Upright plate that joins a robot's cantilever platform to its lift. Datum: middle of the platform's top face; x across, z up.

- Behind: four rail blocks, 70 wide x 112 high, centred at x ±270, z −100 and +120. Each has four M8 threads on a 50 mm square.
- Behind: the ball nut's bracket, four M10 threads at x ±42, z −94 and −126.
- In front: a platform 610 wide and 19 thick, top at z 0, with two gussets below at x ±200, all welded on.
- In front: a cable chain's cover on M6 screws at x −316, z −140 and 50, and an M6 earth stud at z 20.
- End stops: 18 mm absorber tips strike its upper and lower edges at x ±195, and M12 stop screws at ±242.
- Load: each upper block is pulled with 3.9 kN; the nut pushes with up to 12 kN.
- 40 needed a year.

Blocks and nut need one flat seat, but welding the platform on will warp any plate. I start from 19.05 mm S235, cut by laser, and grind 0.5 mm off the back after welding. That leaves 18.55 mm, just enough edge for the 18 mm absorber tips.

Above the platform the plate stands alone. The upper blocks bend it with 2 × 3.9 kN × 120 mm = 936 N m. Over its full width that is 25 MPa, and about 50 MPa if only half the width works.

The outline is 660 x 340 mm, from z −160 to +180. This backs all four blocks, with 4 mm to spare above and below them and 25 mm at the sides.

Sixteen 9 mm holes and four 11 mm holes let the screws go in from the front, where a key reaches them. Three M6 threads at the left edge take the chain cover and the earth stud.

CAD program (build123d, mm):

```python
"""Carriage plate, drawn lying on its back: y is the brief's z, and z runs from the back of the unground plate to the front.
Its back, the seat of the blocks and the nut bracket, is ground flat after welding."""

from typing import NamedTuple
from build123d import *

PLATE = 19.05
RAIL_X, RAIL_FROM, RAIL_TO = 270, 540, 2590
CARRIAGE_W, CARRIAGE_FROM, CARRIAGE_TO, BLOCK_Z = 660, -160, 180, (-100, 120)  # from the top of the platform
GRIND = 0.5
NUT_Z = -110


class Guide(NamedTuple):
    """A size of profile rail with its block."""
    size: int
    rail: tuple  # width, height, length
    pitch: float
    thread: int
    block: tuple  # width, length, height over the rail's foot
    holes: float
    pad: tuple  # flat bar under the rail: width, thickness, height as ground


GUIDE_35 = Guide(35, (34, 29, RAIL_TO - RAIL_FROM), 80, 8, (70, 112, 55), 50, (57.15, 7.938, 7.5))
UP = (0, 0, 1)
DOWN = (0, 0, -1)
PITCH = {3: 0.5, 4: 0.7, 5: 0.8, 6: 1, 8: 1.25, 10: 1.5, 12: 1.75, 16: 2, 20: 1.5, 22: 1.5, 25: 1.5}  # from M20, the fine threads of absorbers, sockets, buttons and glands
CLEARANCE = {3: 3.4, 4: 4.5, 5: 5.5, 6: 6.6, 8: 9, 10: 11, 12: 13.5, 16: 18}


class Bore(NamedTuple):
    """A drilled hole, with its thread, countersink or reamed size."""
    at: Vector
    along: Vector
    d: float
    depth: float
    through: bool = True
    tap: float = 0
    ream: float = 0
    sized: float = 0  # length of the thread or of the reamed part
    sink: float = 0


def corners(w, h, z=0, x=0, y=0):
    return [(x + i * w / 2, y + j * h / 2, z) for i in (-1, 1) for j in (-1, 1)]


def plain(points, d, depth, along=DOWN, sink=0):
    return [Bore(Vector(p), Vector(along), d, depth, sink=sink) for p in points]


def clear(points, m, depth, along=DOWN, sunk=False, deeper=0):
    return plain(points, CLEARANCE[m], depth, along, round(2.24 * m + 2 * deeper, 2) * sunk)


def tapped(points, m, length, along=DOWN, through=False):
    return [Bore(Vector(p), Vector(along), round(m - PITCH[m] + 0.001, 1), length + (0 if through else 2 * PITCH[m]), through, tap=m, sized=length) for p in points]


def point(place, p=(0, 0, 0)):
    return (place * Pos(*p)).position


def way(place, v=UP):
    return point(place, v) - place.position


def moved(place, bores):
    return [b._replace(at=point(place, b.at), along=way(place, b.along)) for b in bores]


def facing(at, normal):
    return Plane(at, z_dir=normal).location


def round_body(points):
    return Solid.revolve(Face(Wire.make_polygon([(r, 0, z) for r, z in points])), 360, Axis.Z)


def drill(bores):
    """Cuts these holes in the piece that is being built."""
    cutters = []
    for b in bores:
        r, wide = b.d / 2, (b.tap or b.ream or b.d) / 2
        mouth = [(0, -1), (b.sink / 2 + 1, -1), (wide, b.sink / 2 - wide)] if b.sink else [(0, -0.2), (wide, -0.2)]
        tip = [(wide, b.depth), (0, b.depth)] if b.through else [(wide, b.sized), (r, b.sized), (r, b.depth), (0, b.depth + 0.6 * r)]
        cutters.append(facing(b.at, b.along) * round_body(mouth + tip))
    if cutters:
        add(cutters, mode=Mode.SUBTRACT)


NUT_BRACKET_HOLES = corners(84, 32, 0, 0, NUT_Z)
CARRIAGE_HOLES = [p for x in (-RAIL_X, RAIL_X) for z in BLOCK_Z for p in corners(GUIDE_35.holes, GUIDE_35.holes, PLATE, x, z)]
CHAIN_COVER_HOLES = [(14 - CARRIAGE_W / 2, z, 0) for z in (-140, 50, 20)]  # two screws and the carriage's earth stud
CARRIAGE_PLATE_BORES = clear(CARRIAGE_HOLES, 8, PLATE) + moved(Pos(0, 0, PLATE), clear(NUT_BRACKET_HOLES, 10, PLATE) + tapped(CHAIN_COVER_HOLES, 6, PLATE, through=True))


def carriage_outline():
    with BuildSketch() as outline, Locations((0, (CARRIAGE_FROM + CARRIAGE_TO) / 2)):
        RectangleRounded(CARRIAGE_W, CARRIAGE_TO - CARRIAGE_FROM, 10)
    return outline.sketch


with BuildPart() as plate:
    extrude(Pos(0, 0, GRIND) * carriage_outline(), amount=PLATE - GRIND)
    drill(CARRIAGE_PLATE_BORES)

result = plate.part
```
